- One landing leg of a 27.8 kg cargo drone; 80 a year of this hand.
- Datum: a point on the axis of its socket in the airframe. Directions: outward, down, and right as seen looking outward.
- Socket: Ø18.1, axis 10° below level, ending 30 mm outward. An upright M4 screw crosses it 15 mm outward.
- Foot socket: Ø18.4, about 22 mm deep. The leg ends in it 299 mm outward, 33 mm to the right and 327 mm down, pointing down with a 7° lean to the right.
- A cargo box with its latches needs the room up to 110 mm outward, from 82 mm down.
- Foot load, upward: 460 N on a level landing, from which the leg must spring back; up to 700 N when two legs touch first, where a slight set is allowed. It must give way by at least 10 mm to soften the landing.
- One of each pair carries a light bonded antenna clip.
- Salt air.

The leg is a spring as well as a strut, so I want one smooth bend and a strong alloy. A drawn 18 × 2 mm tube is rolled to R 300 through 80°. That arc swings well clear of the cargo box.

A straight of 52 mm at the top fills the airframe's socket and runs past it. One of 25 mm at the bottom covers the depth of the foot socket.

The worst section is where the tube leaves the airframe, 269 mm inside the foot: 460 × 269 / 363 mm³ = 341 MPa. 6061-T6 would take a set there; 7075-T6 doesn't. At 700 N the stress is 519 MPa, about the yield, so a slight set may stay. The leg's stiffness is about 33 N/mm, so 460 N moves the foot some 14 mm.

The Ø4.5 screw hole is drilled in a jig after bending. It is upright in the aircraft, and so lies 7° off the plane of the bend. That angle makes the leg handed. Anodising guards it against salt.

The model, in FreeCAD:

```python
"""Leg B. The origin is the brief's datum; x runs along the socket's axis, and the bend falls toward -z.

In the aircraft x points 10 degrees below level, and the leg is turned 7 degrees about x, which takes its foot to the right.
"""

import FreeCAD as App
import Part
from FreeCAD import Vector

M4_CLEAR = 4.5
FRAME_T = 2
FRAME_LOW = -57
FRAME_UNDER = FRAME_LOW - FRAME_T
BRACKET_X = 67
LEG_SCREW = 28
LEG_D, LEG_WALL, LEG_TOP, LEG_R, LEG_FOOT = 18, 2, 52, 300, 25  # in 7075-T6 the legs spring back from a laden touchdown at up to 1.3 m/s
LEG_ROOT, LEG_SLOPE, LEG_SPLAY = (80, -40), 10, 7
LEG_ARC = 90 - LEG_SLOPE

X, Y = Vector(1, 0, 0), Vector(0, 1, 0)
LEG_SOCKET = App.Placement(Vector(LEG_ROOT[0] - BRACKET_X, 0, LEG_ROOT[1]), App.Rotation(Y, LEG_SLOPE))


def leg_pin(splay):
    """The upright screw that pins a leg, as the leg sees it."""
    turn = App.Placement(Vector(0, 0, 0), App.Rotation(X, splay))
    screw = App.Placement(Vector(LEG_SCREW, 0, FRAME_UNDER), App.Rotation())
    return (LEG_SOCKET * turn).inverse() * screw


def disc(r):
    """A round face across the x axis, at the origin."""
    return Part.Face(Part.Wire(Part.makeCircle(r, Vector(0, 0, 0), X)))


splay = -LEG_SPLAY

ring = disc(LEG_D / 2).cut(disc(LEG_D / 2 - LEG_WALL)).Faces[0]
top = ring.extrude(X * LEG_TOP)

bend_start = ring.translated(X * LEG_TOP)
bend_centre = Vector(LEG_TOP, 0, -LEG_R)
arc = bend_start.revolve(bend_centre, Y, LEG_ARC)

bend_end = bend_start.rotated(bend_centre, Y, LEG_ARC)
foot = bend_end.extrude(App.Rotation(Y, LEG_ARC).multVec(X) * LEG_FOOT)

tube = top.multiFuse([arc, foot]).removeSplitter()

hole = Part.makeCylinder(M4_CLEAR / 2, 40)
hole.Placement = leg_pin(splay)
tube = tube.cut(hole)

result = tube
Part.show(result)
```
